At the end of each arm of a spraying aircraft, one housing carries the lift motor on top and its controller, which must be cooled, inside. From the rotor's axis at the height of the arm's axis: a 40 mm carbon tube with the cable inside comes in along −x and ends at x = −50; the motor's 86 mm flange stands at z = 8 on a 41 mm pilot and M4 screws at (±18, ±16), and draws air in below its rim; the motor's 88 mm bell turns from z = 11.5 up; the 76 mm controller hangs at z = 1 on M3 screws at (±23.5, ±23.5), with 3.5 mm needed behind it; three phase wires rise at radius 34.5, at −30, 0 and 30 degrees from the x axis; a lid closes z = −17 with M3 screws at (±18, ±32.5). It bears 181 N upward and 7.2 N m about the rotor's axis, must keep that axis upright, and is needed 4,000 times a year by a shop without die casting.

Cooling and strength both point to aluminium, and with casting ruled out I forge 6061 and mill it from four sides. The forging leaves 1.2 mm of stock on top and rim and up to 2.8 mm on the clamp's end; the bore is cut from the solid, and the pocket is widened from a forged dish about 50 mm wide.

The body is a cup with a 78 mm pocket. Its floor at z = 1 carries the controller's screws, and a recess up to z = 4.5 clears the parts behind the board; a thermal pad there passes heat into the roof. Outside a radius of 29.5 mm the top is milled 1.5 mm lower, which lets air in under the motor's flange.

The tube sits 45 mm deep in a 40.08 mm bore. A 3.2 mm slit underneath and three M3 screws close the bore on it. Clamping alone could let the pod turn about the tube, so a 4.1 mm hole on top takes a rivet that keeps the rotor upright. An 18 mm passage leads the cable from tube to pocket. Tumbling breaks the edges before anodising.

The part in build123d (millimetres):

```python
"""Pod housing."""

import math
from build123d import *

MOTOR_R = 681
TUBE_D = 40
TUBE_SEAT = (1 + 37 / 64) * 25.4
OUTER_TUBE_R = (314, 631)
POD_RIVET_X = -72
RIVET_HOLE = 4.1
POD_R, POD_RIM_R, POD_TOP, POD_ROOF, POD_RIM, CLAMP_X = 43, 41.5, 8, 4.5, -17, -95
CLAMP_SCREW_X, CLAMP_SCREW_Z, CLAMP_HALF, SLIT_END, SLIT_W = (-89, -77, -65), -23.8, 7.6, -56, 3.175
PILOT_D = 41
PILOT_DEPTH = 1.2
POCKET_R = 39
CABLE_WAY_D = 18
CABLE_WAY_Z = -5
MOTOR_SCREWS = [(x, y) for x in (-18, 18) for y in (-16, 16)]
COVER_SCREWS = [(x, y) for x in (-18, 18) for y in (-32.5, 32.5)]
ESC_SCREWS = [(x, y) for x in (-23.5, 23.5) for y in (-23.5, 23.5)]
ESC_Z = 1
ESC_HALF = 28
WINDOW_R = 34.5
PHASE_ANGLES = (-30, 0, 30)
BELL_D = 88
INTAKE_R, INTAKE_H = 29.5, 1.5
ADD, CUT, KEEP = Mode.ADD, Mode.SUBTRACT, Mode.INTERSECT
ON = (Align.CENTER, Align.CENTER, Align.MIN)
X, Y, Z = Vector(1, 0, 0), Vector(0, 1, 0), Vector(0, 0, 1)
TAP_DRILL = {2.5: 2.05, 3: 2.5, 4: 3.3, 5: 4.2, 6: 5}
TAP_ROOM, DRILL_POINT = 2, 118


def tan(degrees):
    return math.tan(math.radians(degrees))


def polar(r, degrees, z=0):
    return Vector(r * math.cos(math.radians(degrees)), r * math.sin(math.radians(degrees)), z)


def both_sides(half):
    """A closed outline from its right half."""
    return [*half, *((-x, y) for x, y in reversed(half) if x)]


def rectangle(x0, x1, y0, y1):
    return [(x0, y0), (x1, y0), (x1, y1), (x0, y1)]


def outline(points, plane=Plane.XY, r=0, inset=0):
    with BuildSketch(plane) as sketch:
        Polygon(*points, align=None)
        if r:
            fillet(sketch.vertices(), r)
        if inset:
            offset(amount=-inset)
    return sketch.sketch


def prism(points, plane, amount, taper=0, r=0, both=False, mode=ADD):
    extrude(outline(points, plane, r), amount, dir=plane.z_dir, taper=taper, both=both, mode=mode)


def turned(points, at=(0, 0, 0), axis=Z, mode=ADD):
    """Revolves a profile of (radius, height) about an axis."""
    frame = Plane(at, z_dir=axis)
    revolve(outline(points, Plane(at, frame.x_dir, -frame.y_dir)), Axis(at, axis), mode=mode)


def rod(at, way, length, d, d_end=None, mode=ADD):
    with Locations(Plane(at, z_dir=way)):
        if d_end:
            Cone(d / 2, d_end / 2, length, align=ON, mode=mode)
        else:
            Cylinder(d / 2, length, align=ON, mode=mode)


def hole(at, along, d, depth, **more):
    """A drilled hole; with tap=True, d is the thread's size. A blind one ends in the drill's point."""
    return dict(at=Vector(at), along=Vector(along), d=d, depth=depth, **more)


def drill(holes):
    for h in holes:
        rod(h["at"], h["along"], h["depth"], h["d"], mode=CUT)
        if h.get("blind"):
            r, depth = (TAP_DRILL[h["d"]] / 2, h["depth"] + TAP_ROOM) if h.get("tap") else (h["d"] / 2, h["depth"])
            turned([(0, 0), (r, 0), (r, depth), (0, depth + r / tan(DRILL_POINT / 2))], h["at"], h["along"], CUT)
        if "countersink" in h:
            rod(h["at"], h["along"], (h["countersink"] - h["d"]) / 2, h["countersink"], h["d"], CUT)


CLAMP_TOP, MOTOR_SINK = 23.5, 9
POD_TOP_HOLES = [*(hole((x, y, POD_ROOF), Z, 4.3, 5, countersink=MOTOR_SINK) for x, y in MOTOR_SCREWS), *(hole(polar(WINDOW_R, a, POD_TOP), -Z, 6, 5) for a in PHASE_ANGLES),
                 hole((POD_RIVET_X, 0, CLAMP_TOP), -Z, RIVET_HOLE, 6), *(hole((x, y, POD_TOP), -Z, 3, POD_TOP - ESC_Z + 1, tap=True) for x, y in ESC_SCREWS)]
CLAMP_DEPTH, COUNTERBORE_Y = OUTER_TUBE_R[1] - MOTOR_R - CLAMP_X, -13
CLAMP_HOLES = [hole((CLAMP_X, 0, 0), X, TUBE_SEAT, CLAMP_DEPTH, countersink=TUBE_SEAT + 1),
               *(h for x in CLAMP_SCREW_X for h in (hole((x, COUNTERBORE_Y, CLAMP_SCREW_Z), Y, 6, -COUNTERBORE_Y - CLAMP_HALF), hole((x, -CLAMP_HALF, CLAMP_SCREW_Z), Y, 3.2, CLAMP_HALF),
                                                    hole((x, 0, CLAMP_SCREW_Z), Y, 3, 10, tap=True)))]
POD_RIM_HOLES = [hole((x, y, POD_RIM), Z, 3, 7.5, tap=True, blind=True) for x, y in COVER_SCREWS]
FORGING_STOCK, BELL_CLEAR, RIM_CLEAR = 1.2, BELL_D / 2 + 1, POD_R + 0.5


def pod_forging():
    top, rim = POD_TOP + FORGING_STOCK, POD_RIM - FORGING_STOCK
    end = CLAMP_X - FORGING_STOCK
    with BuildPart() as forging:
        prism(both_sides([(8, -28), (8.4, -22), (15.3, -18.4), (22.4, -10.2), (24, 0), (23, 12.2), (12.2, CLAMP_TOP)]), Plane.YZ.offset(-30), CLAMP_X, r=2)
        prism([(0, -30), (end, -30), (end - 30 * tan(3), 0), (end, 30), (0, 30)], Plane.XZ, 30, both=True, mode=KEEP)
        rod((0, 0, top), Z, 20, 2 * BELL_CLEAR + 0.2, 2 * BELL_CLEAR + 3, CUT)
        rod((0, 0, rim), -Z, 20, 2 * RIM_CLEAR + 0.2, 2 * RIM_CLEAR + 23, CUT)
        turned([(0, -3), (22, -3), (25, -6), (26, rim + 2), (28, rim), (POD_RIM_R - 0.07, rim), (POD_R, 0), (POD_R - top * tan(3), top), (0, top)])
    return forging.part


def pod_pockets():
    """The controller's room, and the deeper one for what lies behind the board, each with the height of its floor."""
    with BuildSketch() as room:
        Circle(POCKET_R)
        with Locations(*COVER_SCREWS):
            Circle(3.8, mode=CUT)
        fillet(room.vertices().filter_by(lambda v: abs(v.Y) > 1), 5)
    with BuildSketch() as recess:
        Rectangle(2 * POD_R, 40.6)
        Polygon(*rectangle(-19, 19, -ESC_HALF, ESC_HALF), align=None)
        Circle(POCKET_R - 0.2, mode=KEEP)
        fillet(recess.vertices().filter_by(lambda v: abs(v.Y) > 1 and Vector(v).length > ESC_HALF), 5)
        fillet(recess.vertices().filter_by(lambda v: Vector(v).length < ESC_HALF), 2.5)
    return (room.face(), ESC_Z), (recess.face(), POD_ROOF)


blank, pockets = pod_forging(), pod_pockets()
with BuildPart() as pod:
    add(blank)
    rod((0, 0, POD_TOP), Z, 2, 2 * BELL_CLEAR, mode=CUT)
    turned(rectangle(INTAKE_R, BELL_CLEAR, POD_TOP - INTAKE_H, POD_TOP), mode=CUT)
    rod((0, 0, POD_TOP), -Z, PILOT_DEPTH, PILOT_D + 0.05, mode=CUT)
    rod((0, 0, POD_RIM), -Z, 2, 2 * RIM_CLEAR, mode=CUT)
    rod((CLAMP_X, 0, 0), -X, 5, 80, mode=CUT)
    for pocket, floor in pockets:
        extrude(Pos(0, 0, floor) * pocket, floor - POD_RIM, dir=-Z, mode=CUT)
    with BuildSketch(Plane.XY.offset(-TUBE_D / 2 + 0.5)):  # clamp slit
        SlotCenterPoint((CLAMP_X, 0), (SLIT_END, 0), SLIT_W)
    extrude(amount=-10, mode=CUT)
    rod((CLAMP_X, 0, CABLE_WAY_Z), X, 3 - POCKET_R - CLAMP_X, CABLE_WAY_D, mode=CUT)
    drill(POD_TOP_HOLES + CLAMP_HOLES + POD_RIM_HOLES)

result = pod.part
```
